Live mains parts in a server supply stand close to its earthed steel case; this part separates them. Datum: case front x = 0 (rearward negative), one side y = 0, underside z = 0.

- Case inner faces: y 0.76 (1.16 where the label panel is pressed in, z 13.3 to 26.2), z 0.76 and y 49.74 (48.98 above z 30).
- Length available: x −299 to −78. Above z 31 the fan cover's tab lies inside the near wall, to y 1.52, from x −88.4 forward.
- Screw tips stand in from the far side to y 47.5 at z 34.6, and from the roof down to z 37.
- Board: y 2.5 to 48, underside z 5, leads down to z 3.6. It slides in along x after this part is laid in.
- Live heat sink: up to y 46.5 and z 35.3.
- Five 4.2 mm standoffs at (x, y) (−87, 12), (−218.5, 43), (−293.5, 43.5), (−293.5, 16), (−86.5, 43.5).
- Low-voltage leads, with reinforced insulation of their own, will lie above the heat sink and must not touch it. They turn down to the board at about x −281.
- Flame-retardant; 20,000 a year.

The live heat sink's fins come within 2.5 mm of the earthed wall, too little to trust to air alone. A film takes hardly any of it: 0.25 mm flame-retardant polycarbonate, cut on a steel-rule die and folded hot.

One blank wraps four sides: near wall, floor, far wall and roof. The roof is folded down last, after the board has slid in. It lies at z 35.7, 0.4 mm over the heat sink and about 1 mm under the roof screws, and carries the low-voltage leads. A single 0.25 mm film is too thin to count as reinforced insulation, so the leads must keep their own.

An upright far wall would run into the screws. It leans inward by 3.5 degrees instead, which passes the tips by about 0.4 mm and still clears the fins by about 0.2 mm.

Holes of 5 mm drop over the 4.2 mm standoffs and locate the film. Above z 30 it is cut back at both ends.

The part in CadQuery (millimetres):

```python
"""Liner. Wraps the live parts on four sides. The roof is folded down last, and the fan's and lamp's leads lie on top of it."""

import cadquery as cq
from math import cos, radians, tan

W = 50.5
H = 40
T, R = 0.76, 0.6  # 22 gauge sheet, inside bend radius
BOARD_SCREWS = [(-87, 12), (-218.5, 43), (-293.5, 43.5), (-293.5, 16), (-86.5, 43.5)]
LINER_T, LINER_X, LINER_Y, LINER_END_Z, LINER_HOLE = 0.25, (-298, -80), (1.2, 49.1), 30, 5
ROOF_X, ROOF_Z, LINER_LEAN = (-281, -91), 35.7, 3.5  # the liner's far wall leans clear of the case screws and folds over as a roof


def block(x, y, z):
    """A box between three pairs of limits."""
    size = [abs(b - a) for a, b in (x, y, z)]
    return cq.Workplane("XY").box(*size).translate((sum(x) / 2, sum(y) / 2, sum(z) / 2))


m = LINER_T / 2
y0, y1, z0, z1 = LINER_Y[0], LINER_Y[1] - m, T, ROOF_Z + LINER_T
lean = radians(LINER_LEAN)
foot = y1 + m / cos(lean) + m * tan(lean)  # outer corners of the leaning wall
eave = foot - (z1 - z0) * tan(lean)

# a folded tube, sharp only where the roof meets the near wall
liner = (
    cq.Workplane("YZ", origin=(LINER_X[0], 0, 0))
    .polyline([(y0, z0), (foot, z0), (eave, z1), (y0, z1)])
    .close()
    .extrude(LINER_X[1] - LINER_X[0])
    .edges("|X")
    .filter(lambda e: e.Center().z < ROOF_Z or e.Center().y > W / 2)
    .fillet(R + LINER_T)
    .faces("|X")
    .shell(-LINER_T)
)

# the roof lies loose above the near wall
liner = liner.cut(block(LINER_X, (y0, y0 + LINER_T), (ROOF_Z - 0.2, ROOF_Z)))

for end in zip(LINER_X, ROOF_X):
    liner = liner.cut(block(end, (0, W), (LINER_END_Z, H)))

holes = (
    cq.Workplane("XY", origin=(0, 0, T))
    .pushPoints(BOARD_SCREWS)
    .circle(LINER_HOLE / 2)
    .extrude(LINER_T)
)
result = liner.cut(holes)
```
